- The plate ties together the outer ends of two parallel shafts on a tracked robot: a fixed sprocket axle and a turning drive shaft, 126.65 mm apart. A chain between them pulls them together with up to 576 N.
- Datum: sprocket axis, on the plate's inner face; the drive shaft lies on +x.
- At the axle: a spacer of 15.5 mm diameter bears on the inner face; one M5 countersunk screw goes into the axle.
- At the drive shaft: a 24 mm bearing stands 1 mm into the plate, and the turning shaft's end, 12 mm across, 2 mm. Its holder, 46 mm across, lies behind, with six M3 countersunk screws on a 37 mm circle, the first at 30°.
- Track links pass 1 mm inboard of the inner face.
- The inner face is 275 mm from the vehicle's middle; the vehicle may be 620 mm wide. Nothing may catch on brush or walls.
- Mud, knocks.
- 300 a year.

The plate is a strut between two shafts and the outermost thing on the vehicle, so it should be flat, thin and smooth. It is cut by laser from 6061 sheet. The bearing's hole, the screw holes and the outer edge are then milled, because they set the shafts' distance and the screws' seats.

The thickness of 4 mm comes from the M5 head, which sinks 3.1 mm. All heads lie flush. Strength doesn't decide: across the bearing's hole and two M3 holes, (52 - 24 - 2 × 3.4) × 4 = 85 mm², or about 79 less the countersinks, carries 576 N, about 7 MPa.

The outline is a slot 52 mm wide with round ends. This covers the 46 mm holder and leaves about 3.5 mm outside the M3 countersinks. The same width runs to the axle's end, so there is no corner to catch, and the outer edge has a 0.6 mm chamfer.

The 24 mm hole goes right through. The bearing's front stands in it, while the holder behind gives the grip.

The part in build123d (millimetres):

```python
"""Outer plate. The sprocket's axis is at the origin, the drive shaft on +x."""

from math import dist
from build123d import *

CLEAR = {2: 2.4, 2.5: 2.9, 3: 3.4, 4: 4.5, 5: 5.5, 6: 6.6}
SINK = 2.24                          # ISO 10642 head, in diameters
DOWN = (Align.CENTER, Align.CENTER, Align.MAX)
SPROCKET = (0, 165)
DRIVE = (126.4, 157)                 # motor, drive shaft and front arm; 0.1 short of a taut chain of 60 links
BIG_BEARING = (12, 24, 6, 15.8)
OUTER_T = 4
OUTER_W = 52
HOLDER_BOLTS = 37
CENTRES = dist(SPROCKET, DRIVE)


def drilled(diameter, depth):
    """A hole down from each current location."""
    Cylinder(diameter / 2, depth, align=DOWN, mode=Mode.SUBTRACT)


def countersunk(size, depth):
    drilled(CLEAR[size], depth)
    Cone(size / 2, size * SINK / 2 + 0.05, size * (SINK - 1) / 2 + 0.05, align=DOWN, mode=Mode.SUBTRACT)


with BuildPart() as plate:
    with BuildSketch():
        with Locations((CENTRES / 2, 0)):
            SlotCenterToCenter(CENTRES, OUTER_W)
    extrude(amount=OUTER_T)
    chamfer(plate.edges().group_by(Axis.Z)[-1], 0.6)
    with Locations((0, 0, OUTER_T)):
        countersunk(5, OUTER_T)
    with Locations((CENTRES, 0, OUTER_T)):
        drilled(BIG_BEARING[1], OUTER_T)
        with PolarLocations(HOLDER_BOLTS / 2, 6, 30):
            countersunk(3, OUTER_T)

result = plate.part
```
